We need the foot that joins a manipulator's column to its base grid. Take the column's axis as datum. The column is a tube 190 across, and four upright ribs, 10 thick, stand on the diagonals and reach 203 from the axis. Below, three rails offer eight M16 threads at 174 spacing, in a square of three by three without the middle one. In the middle the rail has only an open 19 mm hole. The loaded arm can point any way, and brings 4.7 kN m of bending and about 2.5 kN of weight. The room is damp, and water that gets into the column must find a way out. The column has to come off again for transport. We build 120 a year.

The column must unbolt, and it bends its foot in any direction, so I use a square plate with the same bolts on all four sides. With the arm square to one side, a row of three bolts takes 4.7 kN m / 0.348 m / 3 = 4.5 kN each. With the arm over a corner, the bolts lie 246, 123 and 0 mm from the diagonal about which the plate tilts, and the corner bolt takes most: 4.7 kN m x 0.246 m / (2 x 0.246² + 4 x 0.123²) m² = 6.4 kN. That too is light work for M16.

The plate is S235, 15 thick and 400 x 400. That leaves 26 from the outer bolts' centres to the edge, and carries the ribs over their full length. The ribs end 43 short of the corner bolts' centres, so washers and a socket fit.

It is one flat laser-cut blank, with holes and outline cut in one go. The eight holes are 18, which gives the bolts 2 mm of play to find threads in a welded grid. A 30 mm hole in the middle drains the column through the open hole in the rail below. The corners are rounded to 12.

CAD program (build123d, mm):

```python
"""Column plate."""

from build123d import *

FOOT_PLATE, FOOT_PLATE_T, DRAIN_D = 400, 15, 30
BOLT_AT, BOLT_HOLE = 174, 18  # eight M16
COLUMN_BOLTS = [(x, y) for y in (-BOLT_AT, 0, BOLT_AT) for x in (-BOLT_AT, 0, BOLT_AT) if x or y]

with BuildPart() as plate:
    with BuildSketch():
        RectangleRounded(FOOT_PLATE, FOOT_PLATE, 12)
        with Locations(*COLUMN_BOLTS):
            Circle(BOLT_HOLE / 2, mode=Mode.SUBTRACT)
        Circle(DRAIN_D / 2, mode=Mode.SUBTRACT)
    extrude(amount=FOOT_PLATE_T)

result = plate.part
```
